Some joints in the walking robot turn a corner: a pin that runs lengthwise must hang on an upright beam whose holes run across. This piece makes that corner.

Datum is the beam's middle plane. The beam is 7.8 mm thick, with a 4.9 mm hole and a recess 6.2 mm wide and 0.8 mm deep in each face. The lengthwise pin's axis lies 8.0 mm from the datum and crosses the hole's axis at a right angle. That pin has a 4.7 mm shank, a 5.9 mm collar reaching 0.75 mm in, and lips that open between 7.0 and 7.9 mm from the collar's middle. It may come from either end.

The battery box starts 4.2 mm above the crossing axis. The joint must not swing freely, and it must withstand the 13 N or so with which a child pulls out the lengthwise pin. We need 120,000 a year.

One side must snap into a beam and the other must look like a beam to the next pin. The piece is therefore half a pin with a short barrel across its end, moulded in acetal for the springy prongs.

The barrel is 7.4 mm across and 7.8 mm long. That leaves 0.5 mm under the battery box. Its hole is 4.9 mm with a 6.2 × 0.8 mm recess at each end, so a standard pin snaps in from either side. A neck 5.9 mm thick joins it to the shank and centres it in the beam's recess.

The shank is 4.7 mm, bored 3.0 mm and slotted 1.1 mm wide into two prongs with lips 5.15 mm across. Four ribs rising to 4.96 mm take up the play in the beam's hole, so the barrel stays where it is turned. The mould halves form the crossing hole and one core pin forms the bore. The gate is on the barrel's far side, away from both fits.

The model, in CadQuery:

```python
"""Eyelet pin. A friction pin along Z on an eyelet whose hole runs along Y. The beam's middle plane lies at z = 4, and the eyelet's axis at z = -4."""

import math
import cadquery as cq

PITCH = 8.0
BEAM_W, BEAM_T, BEAM_DRAFT = 7.4, 7.8, 1.0
HOLE_D, HOLE_LEAD = 4.9, 0.2
RECESS_D, RECESS_H = 6.2, 0.8
PIN_D, PIN_BORE, PIN_HALF = 4.7, 3.0, 7.9
COLLAR_D, COLLAR_H = 5.9, 0.75
LIP_D, LIP_AT, LIP_ENTRY, LIP_RELEASE = 5.15, 7.0, 30, 35
PIN_SLOT = 1.1
PIN_SLOT_AT = 1.6
GRIP_RIB_D, GRIP_RIB_W = 4.96, 0.8


def revolved(points):
    """A profile of (radius, z) points, turned about Z."""
    return cq.Workplane("XZ").polyline(points).close().revolve(360, (0, 0, 0), (0, 1, 0))


def cross(across, arm, height):
    return (
        cq.Workplane("XY").rect(across, arm).extrude(height)
        .union(cq.Workplane("XY").rect(arm, across).extrude(height))
    )


def pin_hole():
    """A pin's hole along Z, with a lead-in and a recess for the collar or the lips at each end."""
    end, shoulder = BEAM_T / 2, BEAM_T / 2 - RECESS_H
    return revolved([
        (0, 0), (HOLE_D / 2, 0), (HOLE_D / 2, shoulder - HOLE_LEAD), (HOLE_D / 2 + HOLE_LEAD / 2, shoulder),
        (RECESS_D / 2 - 0.05, shoulder), (RECESS_D / 2, end), (0, end),
    ]).mirror("XY", union=True)


def pin_end():
    """Collar, hollow shank and two springy prongs, from z = 0 up. Each lip is the shank's own round set outward, ramped both ways:
    it passes a hole when its prong gives 0.13 (1 % strain), with about 10 N going in and 13 N coming out."""
    entry, release = (math.tan(math.radians(angle)) for angle in (LIP_ENTRY, LIP_RELEASE))
    crest = (PIN_HALF - LIP_AT) * entry / (entry + release)
    shift = (LIP_D - PIN_D) / 2
    rounds = (
        cq.Workplane("XY").center(-shift, 0).circle(PIN_D / 2).extrude(PITCH)
        .union(cq.Workplane("XY").center(shift, 0).circle(PIN_D / 2).extrude(PITCH))
    )
    lips = revolved([
        (PIN_BORE / 2, LIP_AT), (PIN_D / 2, LIP_AT), (PIN_D / 2 + crest * release, LIP_AT + crest),
        (PIN_D / 2, PIN_HALF), (PIN_BORE / 2, PIN_HALF),
    ]).intersect(rounds)

    # four ribs rise from the hole's size at the collar and take up the play
    ribs = revolved([
        (PIN_BORE / 2, COLLAR_H), (HOLE_D / 2, COLLAR_H), (GRIP_RIB_D / 2, LIP_AT - 2 * HOLE_LEAD),
        (PIN_D / 2 - 0.05, LIP_AT), (PIN_BORE / 2, LIP_AT),
    ]).intersect(cross(COLLAR_D, GRIP_RIB_W, PIN_HALF).rotate((0, 0, 0), (0, 0, 1), 45))

    shank = revolved([
        (PIN_BORE / 2, 0), (COLLAR_D / 2, 0), (COLLAR_D / 2, COLLAR_H), (PIN_D / 2, COLLAR_H),
        (PIN_D / 2, LIP_AT), (PIN_BORE / 2, LIP_AT),
    ])
    slot = (
        cq.Workplane("XZ").center(0, PIN_HALF)
        .slot2D(2 * (PIN_HALF - PIN_SLOT_AT), PIN_SLOT, 90)
        .extrude(LIP_D, both=True)
    )
    return ribs.union(shank).union(lips).cut(slot)


eyelet = (
    cq.Workplane("XZ", origin=(0, 0, -PITCH / 2))
    .circle(BEAM_W / 2)
    .extrude(BEAM_T / 2, taper=BEAM_DRAFT)
    .mirror("XZ", union=True)
)
neck = cq.Workplane("XY", origin=(0, 0, -PITCH / 2)).circle(COLLAR_D / 2).extrude(PITCH / 2)
hole = pin_hole().rotate((0, 0, 0), (1, 0, 0), 90).translate((0, 0, -PITCH / 2))

result = pin_end().union(neck).union(eyelet).cut(hole)
```
